- Job: step the speed down in the gear train of a small solar toy. One design serves at three places in a row, each driving the next.
- Shafts: 9.8 mm apart. Two are fixed round steel, 1.7 mm; the third is a turning hexagon bar, 1.5 mm across flats.
- First driver: 8 teeth, module 0.35, 20 degrees, shifted +0.35, at 9.275 mm.
- Last driven gear: 45 teeth, shifted −0.35, at 9.8 mm.
- Positions along the shafts, with the left of the middle plane positive: the right-hand faces of the three large toothed discs lie at +3.2, +1.6 and −1.6 mm. The last driven gear fills −5.4 to −3.4. On the hexagon bar, a hub end at −2.6 limits the middle gear. Stops in the case hold the first of the three gears between −1.0 and +4.6 mm and the third between −5.8 and −0.2, and stop the middle one at +3.0 on its left.
- Load: 1.5 N at the last mesh when stalled. Speed: up to 4,000 rpm at the first.
- Dry, no grease, up to 60 °C.
- 600,000 a year.

The shaft spacing and module leave 56 teeth for each pair. The last driven gear has 45, so the small gear has 11, and since the piece drives its own kind, its large gear has 45 too.

Acetal runs dry on steel, and moulding gives both gears in one shot. The pinion is shifted by +0.35 module, which all but removes the undercut of 11 teeth. The wheel is shifted back by as much, so the spacing stays at 9.8 mm.

The wheel is 1.2 mm thick, because the first two overlap and their right-hand faces are 1.6 mm apart: 0.4 mm is free between them. Each can shift 0.2 mm toward the other, so at worst they just touch; spur teeth don't press them together. The pinion is 4.0 mm long. That spans the whole width of the last gear and leaves 0.2 mm of end play before the hub on the hexagon bar.

The bore is 1.8 mm, which fits the round shafts and the 1.73 mm corners of the hexagon. It leaves 0.7 mm under the pinion's roots. The gate sits in a well 0.4 mm deep, so its stub can't rub on what runs past.

CAD program (CadQuery, mm):

```python
"""Compound gear. Z = 0 is the right-hand face of its large gear, not the middle plane; +Z points left."""

import math
import cadquery as cq

PLAY = 0.2  # here the size of the chamfer at the bore's mouth
MODULE, SHIFT, BACKLASH = 0.35, 0.35, 0.08  # the wheels' teeth are thinned by the backlash
ADDENDUM, PINION_ADDENDUM, DEDENDUM = 1.1, 1.0, 1.3  # in modules: long teeth stay in mesh through the play of the bearings
PRESSURE_ANGLE, ROOT_ROUND = math.radians(20), 0.3  # the gaps are rounded over this depth, in modules
WHEEL_TEETH = 45
PINION_TEETH = 11
WHEEL_T = 1.2
PINION_L = 4.0
GATE_AT, GATE_WELL_D, GATE_WELL = (3, 0), 1.8, 0.4  # a compound gear is gated in a well, which keeps the stub off the stop in the case and the next wheel
SHAFT_HOLE = 1.8


def toward(length, angle):
    return length * math.cos(math.radians(angle)), length * math.sin(math.radians(angle))


def teeth(count, shift, thinning=0.0, addendum=ADDENDUM, module=MODULE):
    """Involute teeth, the first along X."""
    pitch = module * count / 2
    base, tip, root = pitch * math.cos(PRESSURE_ANGLE), pitch + module * (addendum + shift), pitch - module * (DEDENDUM - shift)
    involute = lambda a: math.tan(a) - a
    thickness = module * (math.pi / 2 + 2 * shift * math.tan(PRESSURE_ANGLE)) - thinning
    half = lambda r: math.degrees(thickness / (2 * pitch) + involute(PRESSURE_ANGLE) - involute(math.acos(min(base / r, 1))))
    foot = root + module * ROOT_ROUND
    low = max(base, foot)
    mid = (low + tip) / 2
    outline = cq.Workplane("XY").moveTo(*toward(low, -half(low)))
    for k in range(count):
        middle, following = 360 * k / count, 360 * (k + 1) / count
        outline = (
            outline
            .threePointArc(toward(mid, middle - half(mid)), toward(tip, middle - half(tip)))
            .lineTo(*toward(tip, middle + half(tip)))
            .threePointArc(toward(mid, middle + half(mid)), toward(low, middle + half(low)))
        )
        if low > foot:
            outline = outline.lineTo(*toward(foot, middle + half(low)))
        outline = outline.threePointArc(toward(root, (middle + following) / 2), toward(foot, following - half(low)))
        if low > foot:
            outline = outline.lineTo(*toward(low, following - half(low)))
    return outline.close()


wheel = teeth(WHEEL_TEETH, -SHIFT, BACKLASH).extrude(WHEEL_T)
pinion = teeth(PINION_TEETH, SHIFT, addendum=PINION_ADDENDUM).extrude(-PINION_L)
gate_well = cq.Solid.makeCone(
    GATE_WELL_D / 2,
    GATE_WELL_D / 2 - 0.5 * GATE_WELL,
    GATE_WELL,
    cq.Vector(*GATE_AT, WHEEL_T),
    cq.Vector(0, 0, -1),
)

result = (
    wheel.union(pinion)
    .faces("<Z").workplane(origin=(0, 0, 0))
    .cskHole(SHAFT_HOLE, SHAFT_HOLE + 2 * PLAY, 90)
    .cut(cq.Workplane(obj=gate_well))
)
```
